Two fixed steel pins carry the gears in a small servo. Their upper ends need support in the moulded nylon cover, which is lowered over them. Depths are from the open face of the cover's boss.

- Pin: 1.5 mm h6, hardened, ending 1.3 mm deep or slightly more. It must stand without noticeable slack, because slack shows at the servo's arm.
- Boss: 5.0 mm across. A hole in it may be up to 1.5 mm deep.
- A gear turns on the pin 0.20 to 0.25 mm outside the boss's face. If it floats up, it must not rub on the nylon.
- Side load: up to 50 N on the pin's end, reversing.
- Two per servo, so 20,000 a year.

Directly in nylon, the pin would press with 50 / (1.5 × 1.0) = 33 MPa on a hole that is loaded back and forth, and the hole would grow. A brass bush spreads the same force over twice the diameter, at about 17 MPa.

It is turned from rod, 3.03 mm over its knurl, for a hole of 3.0 mm. The boss keeps 1 mm of nylon round it. The length is 1.55 mm: 1.45 mm in the boss and 0.1 mm proud, so a floating gear meets brass.

The bore is sized to 1.5 mm for a snug fit on the pin. Its mouth opens at 45° to 2.1 mm, which catches the pin while the cover comes down. A 0.15 mm chamfer at the other end starts the bush in its hole.

The part in build123d (millimetres):

```python
"""Pin bush. Knurled outside, and pressed into the top cover; its bore is sized to the pin.

Z = 0 is the proud end with the bore's mouth, 0.1 mm outside the boss's face; +Z points into the boss.
"""

from math import radians, tan
from build123d import *

LEAD_IN = 0.3
PIN_D = 1.5  # h6; a snug fit in the bushes
PRESS = 0.03
CHAMFER = 0.15
FLARE = 30
BUSH_D = 3.0
BUSH_L = 1.55
FROM_BASE = (Align.CENTER, Align.CENTER, Align.MIN)


def turned(points):
    """The half section of a round piece, from (radius, height) corners."""
    with BuildSketch(Plane.XZ, mode=Mode.PRIVATE) as section:
        with BuildLine():
            Polyline(*points, close=True)
        make_face()
    return section.sketch


def mouth_d(d, lead_in=LEAD_IN, angle=FLARE):
    return d + 2 * lead_in * tan(radians(angle))


def seat(d, mouth, floor, lead_in=LEAD_IN, angle=45):
    """The half section of a blind seat with a lead-in at its mouth."""
    r, way = d / 2, 1 if floor > mouth else -1
    return turned([(0, mouth), (mouth_d(d, lead_in, angle) / 2, mouth), (r, mouth + way * lead_in), (r, floor), (0, floor)])


with BuildPart() as bush:
    Cylinder((BUSH_D + PRESS) / 2, BUSH_L, align=FROM_BASE)
    chamfer(bush.edges().group_by(Axis.Z)[-1], CHAMFER)
    revolve(seat(PIN_D, 0, BUSH_L), Axis.Z, mode=Mode.SUBTRACT)

result = bush.part
```
